The input shaft of an oil-filled gearbox runs in one double-row ball bearing at its rear plate. This part holds that bearing and the shaft seal, and must stay in place when the reducer behind comes off.

- Datum: the plate's rear seat; heights run outward.
- Plate: 68 mm bore down to a lip at -12.5 mm; four M5 threads on a 77 mm circle.
- Bearing: 62 mm outside, 23.8 wide, standing on the lip, so it ends at +11.3 mm.
- Seal: 30 × 50 × 7 mm, its lip on the shaft between 13 and 20 mm.
- Room above the seat: 87 mm across up to 11 mm high, then 68 mm across up to 21 mm.
- Load: 4.3 kN radial from a gear in front, with 106 N·m of tilt.
- Oil inside at up to 0.2 bar, coolant mist outside. 150 a year.

Bearing and seal must run true to each other, so both seats and the spigot are turned in one chucking. The material is C45, blackened. Steel suits the thin spigot: between the 68 mm bore and the 62 mm bearing only 3 mm of wall is left, and 1.85 mm under the O-ring groove.

The spigot stops 0.1 mm short of the lip, so that the flange seats first. The inner shoulder lies at 11.4 mm and leaves the bearing 0.1 mm of endwise room.

Above it the bore narrows to 50 mm for the seal, whose outer face is flush with the top at 20.5 mm. A 30° lead-in helps to press it in. The flange is 86 mm across and 5 mm thick, and four M5 screws hold it. An O-ring in the spigot closes the joint with the plate.

The part in build123d (millimetres):

```python
"""Input carrier."""

from math import cos, radians, sin
from build123d import *

def polar(r, angle, at=(0, 0)):
    return (at[0] + r * cos(radians(angle)), at[1] + r * sin(radians(angle)))


def circle_of(d, count, start=0, at=(0, 0)):
    return [polar(d / 2, start + 360 / count * i, at) for i in range(count)]


SLIP = 0.02
INPUT_BEARING = (30, 62, 23.8)
INPUT_SEAL = (30, 50, 7)
CORD_DEPTH = 1.15
CORD_W = 2.15
LEAD_IN = 0.6  # a side, at 30 degrees, where a seal enters a bore
SEAT_X = 14
INPUT_X = 1.5
INPUT_SPIGOT, INPUT_FLANGE_D, INPUT_FLANGE_T, INPUT_PCD, INPUT_TOP = 68, 86, 5, 77, 20.5
INPUT_FOOT = INPUT_X + 0.1 - SEAT_X
INPUT_SHOULDER = INPUT_FOOT + INPUT_BEARING[2]
INPUT_OUT = [(INPUT_SPIGOT - 1.5, INPUT_FOOT), (INPUT_SPIGOT - SLIP, INPUT_FOOT + 1.5), (INPUT_SPIGOT - SLIP, 0), (INPUT_FLANGE_D, 0), (INPUT_FLANGE_D, INPUT_FLANGE_T - 0.5),
             (INPUT_FLANGE_D - 1, INPUT_FLANGE_T), (INPUT_SPIGOT - 1, INPUT_FLANGE_T), (INPUT_SPIGOT - 1, INPUT_TOP - 1), (INPUT_SPIGOT - 3, INPUT_TOP)]
INPUT_IN = [(INPUT_BEARING[1] + 1, INPUT_FOOT), (INPUT_BEARING[1], INPUT_FOOT + 0.5), (INPUT_BEARING[1], INPUT_SHOULDER), (INPUT_SEAL[1], INPUT_SHOULDER),
            (INPUT_SEAL[1], INPUT_TOP - 1), (INPUT_SEAL[1] + 2 * LEAD_IN, INPUT_TOP)]
CARRIER_RING = -6
M5_HOLE = 5.5


def section(outside, inside=()):
    """Half section of a turned piece from (diameter, z) points; solid if it has no inside."""
    inside = inside or [(0, outside[0][1]), (0, outside[-1][1])]
    return Face(Wire.make_polygon([(d / 2, 0, z) for d, z in [*outside, *inside[::-1]]]))


def band(inner, outer, z, width):
    return section([(outer, z), (outer, z + width)], [(inner, z), (inner, z + width)])


def ring_groove(d, z):
    return band(d - 2 * CORD_DEPTH, d + 1, z, CORD_W)


with BuildPart() as carrier:
    revolve(section(INPUT_OUT, INPUT_IN))
    revolve(ring_groove(INPUT_SPIGOT, CARRIER_RING), mode=Mode.SUBTRACT)
    with Locations(circle_of(INPUT_PCD, 4, 45)):
        Hole(M5_HOLE / 2)

result = carrier.part
```
